- This piece supports the rear edge of a 300 mm wafer, 0.775 mm thick, on a robot's carrying blade, and stops the wafer from sliding rearward.
- It sits in a pocket in the ceramic blade: 25.2 × 9.2 mm, 1 mm deep, corners R0.9, long side front to back.
- Datum: middle of the pocket's floor. The wafer's axis is vertical, 147.5 mm forward of it.
- The back of the wafer's rim lies 1.6 mm above the floor. Only the rim may touch.
- A wafer 1 mm off centre must still find its place.
- Keep 0.05 mm free between the piece and the floor. Nothing may stand more than 2.9 mm above the floor.
- Load: 0.57 N down, up to 0.19 N rearward.
- Dry cleanroom air, wiped with isopropanol; must be gentle to silicon.
- Yearly need: 200.

A polymer is kinder to a silicon edge than ceramic, and at 0.57 N strength is no issue, so the pad is PPSU. At 200 a year it is routed from sheet, whose flat underside gives the zero for the seat height.

The body is 25 × 9 mm with R0.8 corners, which leaves 0.1 mm a side in the pocket. The seat is a cone about the wafer's axis that falls 2° forward, so the rim alone touches. At 4° its front end would sink below the blade's face.

The lip starts 151 mm from the wafer's axis, 1 mm outside the rim, and rises at 70° to guide a stray wafer inward. It ends 0.9 mm above the wafer's back, just over the wafer's top face. A 0.2 mm radius joins seat and lip.

CAD program (FreeCAD, mm):

```python
"""Rear pad.

Origin in the middle of its underside, 0.05 above the pocket's floor; x points rearward, toward the lip.
wafer_x and rear_pad_x are places along the blade, counted forward.
"""

from math import radians, sin, cos, tan
import FreeCAD as App
import Part
from FreeCAD import Vector

blade_t = 2.8  # stiff enough to keep the loaded tips' droop under 0.6
site_depth = 1  # of the pad's pocket
bond_line = 0.05  # epoxy under each pad, kept open by glass beads of this size
wafer_d = 300
wafer_x = 230
wafer_play = 2  # on the diameter, at the foot of the lips: a wafer 1 off centre still lands on the seats
rear_seat_rise = 0.6  # over the blade, at the wafer's rim: its sagging middle stays 0.35 clear
rear_seat_angle = 2  # each seat falls toward the wafer's centre, so only the rim touches
lip_h = 0.9  # over the back of the wafer, which is 0.775 thick; keeps it to 0.4 g sideways at friction 0.2
lip_angle = 70  # pushes a wafer home from 1.3 off centre, against the drag of the two pads at the blade's front, at friction 0.4
lip_root_r = 0.2  # smaller than the round of the wafer's edge
lip_break = 0.4
rear_pad_l = 25
rear_pad_w = 9
rear_pad_r = 0.8  # to enter its milled pocket
rear_pad_x = 82.5
site_z = blade_t - site_depth
pad_z = site_z + bond_line
lip_r = (wafer_d + wafer_play) / 2
rear_pad_place = App.Placement(Vector(rear_pad_x, 0, pad_z), App.Rotation(Vector(0, 0, 1), 180))


def wafer_centre(pad_place):
    """The wafer's axis in the coordinates of the pad at that place."""
    return pad_place.inverse().multVec(Vector(wafer_x, 0, pad_z))


def seat_height(radius, rise, angle):
    """A seat's height over its pad's underside, at that radius from the wafer's axis."""
    return blade_t + rise - pad_z + (radius - wafer_d / 2) * tan(radians(angle))


def pad_height(rise):
    return blade_t + rise + lip_h - pad_z


length = rear_pad_l
width = rear_pad_w
corner_r = rear_pad_r
place = rear_pad_place
rise = rear_seat_rise
angle = rear_seat_angle

centre, pad_h = wafer_centre(place), pad_height(rise)
inner_r, foot_h = lip_r - length, seat_height(lip_r, rise, angle)
top_r = lip_r + (pad_h - foot_h) / tan(radians(lip_angle))

pad = Part.makeBox(length, width, pad_h, Vector(-length / 2, -width / 2, 0))
pad = pad.makeFillet(corner_r, [e for e in pad.Edges if e.BoundBox.ZLength > pad_h / 2])
pad = pad.makeChamfer(lip_break, [e for e in pad.Edges if e.CenterOfMass.z > pad_h - 0.01])

# Seat and lip
foot = centre + Vector(0, lip_r, foot_h)
seat_end = centre + Vector(0, inner_r, seat_height(inner_r, rise, angle))
lip_top = centre + Vector(0, top_r, pad_h)
inner_top = centre + Vector(0, inner_r, pad_h)

# Round at the lip's root
seat_dir = Vector(0, -cos(radians(angle)), -sin(radians(angle)))
lip_dir = Vector(0, cos(radians(lip_angle)), sin(radians(lip_angle)))
half_angle = radians(180 + angle - lip_angle) / 2
bisector = (seat_dir + lip_dir).normalize()
root_start = foot + seat_dir * (lip_root_r / tan(half_angle))
root_mid = foot + bisector * (lip_root_r / sin(half_angle) - lip_root_r)
root_end = foot + lip_dir * (lip_root_r / tan(half_angle))

profile = Part.Wire([
    Part.LineSegment(seat_end, root_start).toShape(),
    Part.Arc(root_start, root_mid, root_end).toShape(),
    Part.LineSegment(root_end, lip_top).toShape(),
    Part.LineSegment(lip_top, inner_top).toShape(),
    Part.LineSegment(inner_top, seat_end).toShape(),
])
pad = pad.cut(Part.Face(profile).revolve(centre, Vector(0, 0, 1), 360))

result = pad.removeSplitter()
Part.show(result)
```
